- Seat and guide for the return spring of a claw, inside the front end of a tube.
- Datum: the tube's end face. Tube: 24 mm outside, 22.4 mm bore.
- A head covers the tube's end. Its inner step, with a 21 mm hole, faces the tube 2 mm ahead; the bore there has ribs on a 23.8 mm circle.
- Spring: 6.6 mm outside, 60 mm long when fitted, its rear end 66 mm behind the datum; 12 to 34 N.
- A rod with a 4.1 mm thread passes through on the axis. A 7 mm boss follows the spring back to 27 mm behind the datum.
- Two screw tips stand 7.8 mm from the axis, 19 mm behind the datum.
- The tube presses on the head with up to 252 N.
- Wet at times; 50,000 a year.

The spring is nine times as long as it is wide, so it would bow if it merely stood on a washer. A long cup guides it all the way: the bore is 7.2 mm at the floor and opens to 8.6 mm at the mouth, by 0.6 degrees of draft; the 7 mm boss runs in its front part. The floor has a 5 mm hole for the rod's thread.

The cup hangs from a 2 mm flange, 23.6 mm across, shut in between tube and head. No fastener is needed, but the tube's thrust passes through the flange: 252 N on 43 mm² is 6 MPa, which plain PA6 bears. A short spigot, 0.1 mm clear a side, centres it in the tube.

Walls of 1.2 mm keep it 2.5 mm away from the screw tips. The mould is two plain halves, parted at the flange.

The part in CadQuery (millimetres):

```python
"""Spring cup. Seat of the spring, hung in the tube's front end and centred there by a spigot.

z = 0 is the flange's front face, 2 mm ahead of the tube's end face; the cup reaches back along -z.
"""

from math import radians, tan
import cadquery as cq

DRAFT = 0.6
POLE_D, POLE_START, POLE_L = 24, 24, 1170
POLE_WALL = 0.8
SOCKET_FIT = POLE_D - 0.2
YOKE_DEPTH = 30
YOKE_X = POLE_START + POLE_L - YOKE_DEPTH
STEM_Z = 24  # rear face of the 7 mm boss with the claw open, from the rear rim of the head (the yoke)
STEM_X = YOKE_X + STEM_Z
THREAD_D = 4
SPRING_L = 60
CUP_RIM, CUP_FLANGE, CUP_SPIGOT = SOCKET_FIT - 0.2, 2, 3
CUP_BORE, CUP_WALL = 7.2, 1.2
CUP_X = YOKE_X + YOKE_DEPTH + CUP_FLANGE
CUP_DEPTH = CUP_X - STEM_X + SPRING_L

bore, mouth = CUP_BORE / 2, CUP_BORE / 2 + CUP_DEPTH * tan(radians(DRAFT))
guide, rim, spigot = THREAD_D / 2 + 0.5, CUP_RIM / 2, POLE_D / 2 - POLE_WALL - 0.1
floor, skirt = -CUP_DEPTH - CUP_FLANGE, -CUP_FLANGE - CUP_SPIGOT
cup = (
    cq.Workplane("XZ")
    .polyline([
        (guide, floor), (bore + CUP_WALL, floor), (mouth + CUP_WALL, -CUP_FLANGE),
        (spigot - 1.5, -CUP_FLANGE), (spigot - 1.3, skirt), (spigot - 0.3, skirt),
        (spigot, -CUP_FLANGE), (rim, -CUP_FLANGE), (rim, 0), (mouth, 0),
        (bore, -CUP_DEPTH), (guide, -CUP_DEPTH),
    ])
    .close()
    .revolve(360, (0, 0, 0), (0, 1, 0))
)

result = cup
```
